Rear housing of a watertight 63 A plug. Distances run back from its mouth.

- Neck: external thread 68 x 3 mm, from 8 to 21.5 mm; O-ring 64 x 2.5 mm at 4.2 mm, in a 65.3 mm groove.
- Contact insert: 64 mm across to 31 mm; its 59.6 mm rear edge, at 40.5 mm, pushes back with 275 N.
- Coupling ring: shoulder bore 82.6 mm, up to 3.7 mm back, and 97.5 mm behind it; to be retained.
- Cable clamp: 48 mm shank, four fingers with 4.2 mm grooves. From radius 26 mm at 107 mm, 15 mm of rearward travel must close them 5.9 mm, without turning. Hooks 52 mm across, with 2.8 mm forks, stop at 121 mm.
- Gland nut: pushes forward at 124 mm, on diameters 48.6 to 52.8 mm; bore 62.5 mm over an O-ring 57 x 2.5 mm at 135 mm.
- Two sprung lock bars, 10.4 x 2.4 mm, project 2.3 mm in front and 3.6 mm behind 127 mm. Their inner faces lie 38 mm (front) and 32 mm (rear) from the axis.
- Socket lid: needs a catch.
- A rubber grip follows.
- 400 V, V-0, 40,000 yearly.

The hood combines housing, seal faces and clamp seat, so I mould it in V-0 PA6. The bore widens both ways from a seat near the rear. Only the mouth has a thread, and a sleeve in the tool unscrews from it.

The mouth's 69 mm bore squeezes the O-ring by a quarter. A collar 3 mm thick, 4 mm back, retains the coupling ring. Six ribs stand 0.3 mm behind the insert and take its push at about 18 MPa.

Four ramps, 3.6 mm wide, run in the fingers' grooves. They fall 7 mm in 17.8 mm, so 15 mm of travel gives the 5.9 mm. Four ribs between them enter the forked hooks and stop rotation. The 3 mm seat takes the hooks on one side and the nut on the other.

A 58.8 mm tail stretches the rear O-ring by 3%. Each lock bar has a tunnel with one straight wall for the load and one stepped for its springs. A fin catches the lid. The outside is sunk 1.5 mm for the rubber, which leaves 2.2 mm of wall at the waist.

The part in build123d (millimetres):

```python
"""Hood. Its mouth is at z = 0 and its rear toward -z. FLANGE_Z, NECK_THREAD_Z and HOOD_Z count from the plug's front rim."""

from functools import cache
from itertools import pairwise
from math import radians, tan
from build123d import *

DRAFT = 0.6
FLANGE_Z = -74.5
FLANGE_T = 3.5
NECK_R = 34
NECK_PITCH = 3
NECK_THREAD_Z = -86
GROOVE_W = 3.4
HOOD_Z, HOOD_L, HOOD_R, SKIN_T, SKIN_Z = FLANGE_Z - FLANGE_T, 127, 37.5, 1.5, -42
HOOD_FLARE = [(HOOD_R, -27.5), (35.5, -34), (34.4, -41)]
WAIST, TAIL_BAND = (30.1, -108), (38.6, -120.3)
HOOD_FLANK = [HOOD_FLARE[-1], (33.2, -56), (32.4, -68), (31.7, -80), (31.2, -90), (30.7, -99), WAIST]
HARD_PANEL = [(58, -41), (30.5, -47.5), (13, -84)]  # (angle from its middle, z)
FIN_R, FIN_Z, FIN_W, FIN_WEB = 48, -44.5, 6, 3
FIN_NOSE, FIN_BACK = (-36, -12), [(-FIN_R, FIN_Z), (-39, FIN_Z - 0.5), (-31.5, FIN_Z - 3.5)]
COLLAR_R, COLLAR_Z, COLLAR_T = 48.3, -4, 3
MOUTH_R, MOUTH_THREAD = 34.5, (NECK_THREAD_Z - HOOD_Z - NECK_PITCH, -24.5)  # a pitch to spare at each end
SEAT_R, SEAT_Z, SEAT_T, SKIRT_R, SKIRT_BORE_R, BED_END = 24.3, -121, 3, 36, 33.4, -108.5
BORE_STEP = (30.5, -40.8)  # 0.3 behind the contact insert
HOOD_BORE = [(26.25, SEAT_Z), (26.45, -106), (29.4, -56), BORE_STEP, (31.3, BORE_STEP[1]), (32.2, -34), (32.3, -26), (NECK_R, MOUTH_THREAD[1])]
TAIL_R, TAIL_BORE_R, TAIL_END, TAIL_SHOULDER_R, POCKET_Z = 29.4, 26.65, -145, 31, -116
TAIL_ORING_Z = -135
ORING_RIBS = 24
ORING_RIB_W = 1.8
RAMP, RAMP_W, RAMP_ANGLE, GUIDE_RIB_W, GUIDE_RIB_L = [(27, -104.4), (20, -122.2)], 3.6, 22.5, 2.4, 21
SLIDE_W = 10.4
GUIDE_W = 17
SLIDE_L = 26.6
SLIDE_T = 2.4
THROAT_L = 10
BARB_H = 1.1
GLAND_SLIDE_R, GLAND_SLIDE_Z = 32, -104
HOOD_SLIDE_R, HOOD_SLIDE_Z = 38, -24.3
GLAND_SLIDE = Pos(GLAND_SLIDE_R, 0, GLAND_SLIDE_Z)
HOOD_SLIDE = Plane((0, HOOD_SLIDE_R, HOOD_SLIDE_Z), x_dir=(0, 1, 0), z_dir=(0, 0, -1)).location
GLAND_GUIDE = [(30.5, GLAND_SLIDE_Z), (SKIRT_R + 0.2, GLAND_SLIDE_Z), (SKIRT_R + 0.2, -HOOD_L), (33, -HOOD_L), (33, -118), (30.5, -114)]
HOOD_GUIDE = [(35.5, HOOD_SLIDE_Z), (42.3, HOOD_SLIDE_Z), (42.3, COLLAR_Z), (39.9, COLLAR_Z), (39.8, -0.5), (35.5, -0.5)]
CABLE_R = 18.2
FINGERS = 4


def turned(*section):
    """A solid of revolution about z."""
    with BuildPart() as body:
        with BuildSketch(Plane.XZ):
            Polygon(*section, align=None)
        revolve(axis=Axis.Z)
    return body.part


def web(width, *outline):
    """An (x, z) outline, extruded evenly to both sides."""
    with BuildPart() as body:
        with BuildSketch(Plane.XZ):
            Polygon(*outline, align=None)
        extrude(amount=width / 2, both=True)
    return body.part


def ribs(count, r0, r1, width, z, height, start=0):
    """Drafted radial ribs that stand on the level z."""
    with BuildPart() as body:
        with BuildSketch():
            with PolarLocations((r0 + r1) / 2, count):
                Rectangle(r1 - r0, width)
        extrude(amount=abs(height), taper=DRAFT)
    return Pos(0, 0, z) * Rot(0, 0, start) * Rot(180 if height < 0 else 0, 0, 0) * body.part


def between(line, z):
    """The first coordinate of a falling line of points at the level z."""
    (a, z0), (b, z1) = next((span for span in pairwise(line) if z >= span[1][1]), line[-2:])
    return a + (b - a) * (z - z0) / (z1 - z0)


def hard_panels():
    """Two wedges whose walls stand square on the hood's flank, along the rubber's edge."""
    with BuildPart() as wedges:
        for y in (12, 36):
            half = [(y * tan(radians(angle)), z) for angle, z in [(HARD_PANEL[0][0], 0), *HARD_PANEL]]
            with BuildSketch(Plane.XZ.offset(y)) as panel:
                Polygon(*[(-x, z) for x, z in half], *half[::-1], align=None)
                fillet(panel.vertices().sort_by(Axis.Y)[:4], y / 12)
        loft(ruled=True)
        mirror(about=Plane.XZ)
    return wedges.part


@cache
def jacket():
    """The layer of the hood that is rubber: all behind the flare but the two hard panels."""
    flank = [(between(HOOD_FLANK, SKIN_Z), SKIN_Z), *HOOD_FLANK[1:]]
    bond = [(r - SKIN_T, z) for r, z in flank[:-1]] + [(WAIST[0] - SKIN_T, BED_END)]
    with BuildPart() as layer:
        add(turned(*flank, TAIL_BAND, (TAIL_BAND[0], 0.6 - HOOD_L), (TAIL_BAND[0] - 0.6, -HOOD_L), (SKIRT_R, -HOOD_L),
                   (SKIRT_R, TAIL_BAND[1]), *bond[::-1]))
        add(hard_panels(), mode=Mode.SUBTRACT)
    return layer.part


def slide_way():
    """A slide's tunnel: one straight wall takes the load; past the throat, the other steps back for detent and barb"""
    with BuildPart() as way:
        for z, length, step in ((0, THROAT_L, 0), (-THROAT_L, SLIDE_L - THROAT_L, BARB_H)):
            play = 0.3 - 2 * z * tan(radians(DRAFT))
            with BuildSketch(Plane.XY.offset(z)):
                with Locations((SLIDE_T / 2, step / 2)):
                    Rectangle(SLIDE_T + play, SLIDE_W + step + play)
            extrude(amount=-length, taper=-DRAFT)
    return way.part


@cache
def make_hood():
    collar_back, seat_back, shoulder = COLLAR_Z - COLLAR_T, SEAT_Z - SEAT_T, TAIL_ORING_Z + GROOVE_W / 2
    with BuildPart() as hood:
        with BuildSketch(Plane.XZ):
            with BuildLine():
                ThreePointArc(*HOOD_FLARE)
                Polyline(*HOOD_FLANK, (SKIRT_R, TAIL_BAND[1]), (SKIRT_R, -HOOD_L),
                         (SKIRT_BORE_R + 0.1, -HOOD_L), (SKIRT_BORE_R, -120.5), (TAIL_R + 1, POCKET_Z), (TAIL_R + 0.2, POCKET_Z),
                         (TAIL_R - 0.1, TAIL_END + 2), (TAIL_R - 0.8, TAIL_END),
                         (TAIL_BORE_R + 0.25, TAIL_END), (TAIL_BORE_R, seat_back), (SEAT_R, seat_back), (SEAT_R, SEAT_Z), *HOOD_BORE,
                         (NECK_R, MOUTH_THREAD[0]), (MOUTH_R - 0.06, MOUTH_THREAD[0] + 0.5), (MOUTH_R + 0.02, -2), (MOUTH_R + 1, 0),
                         (HOOD_R - 0.1, 0), (HOOD_R, COLLAR_Z), (COLLAR_R, COLLAR_Z), (COLLAR_R, collar_back + 0.4), (HOOD_R, collar_back), HOOD_FLARE[0])
            make_face()
        revolve(axis=Axis.Z)
        add(jacket(), mode=Mode.SUBTRACT)
        # fin that a socket's lid hooks behind
        add(web(FIN_WEB, FIN_NOSE, (-FIN_R, FIN_Z + 4), *FIN_BACK))
        add(web(FIN_W, *FIN_BACK, *[(x, z + 1.8) for x, z in FIN_BACK[::-1]]))
        # guides of the two slides
        add(web(GUIDE_W, *GLAND_GUIDE))
        add(Rot(0, 0, 90) * web(GUIDE_W, *HOOD_GUIDE))
        with Locations(GLAND_SLIDE, HOOD_SLIDE):
            add(slide_way(), mode=Mode.SUBTRACT)
        # ribs that back the gland's O-ring and centre the nut
        add(ribs(ORING_RIBS, TAIL_R - 1, TAIL_SHOULDER_R + 0.2, ORING_RIB_W, POCKET_Z + 0.5, shoulder - POCKET_Z - 0.5, 180 / ORING_RIBS))
        # ramps that close the collet's fingers, and ribs that keep it from turning
        slope = web(2 * RAMP_W, *RAMP, (RAMP[1][0], seat_back), (RAMP[0][0], seat_back))
        ramp = slope & ribs(1, CABLE_R, TAIL_R, RAMP_W, seat_back, RAMP[0][1] - seat_back + 1)
        with PolarLocations(0, FINGERS, RAMP_ANGLE):
            add(ramp)
        add(ribs(FINGERS, SEAT_R + 0.05, 27.5, GUIDE_RIB_W, SEAT_Z, GUIDE_RIB_L, RAMP_ANGLE + 180 / FINGERS))
        # ribs that back the contact insert against the plugging force
        top = BORE_STEP[1]
        with PolarLocations(0, 6):
            add(web(1.6, (28.2, top), (32, top), (28.3, top - 50), (27.7, top - 50)))
    return hood.part


result = make_hood()
```
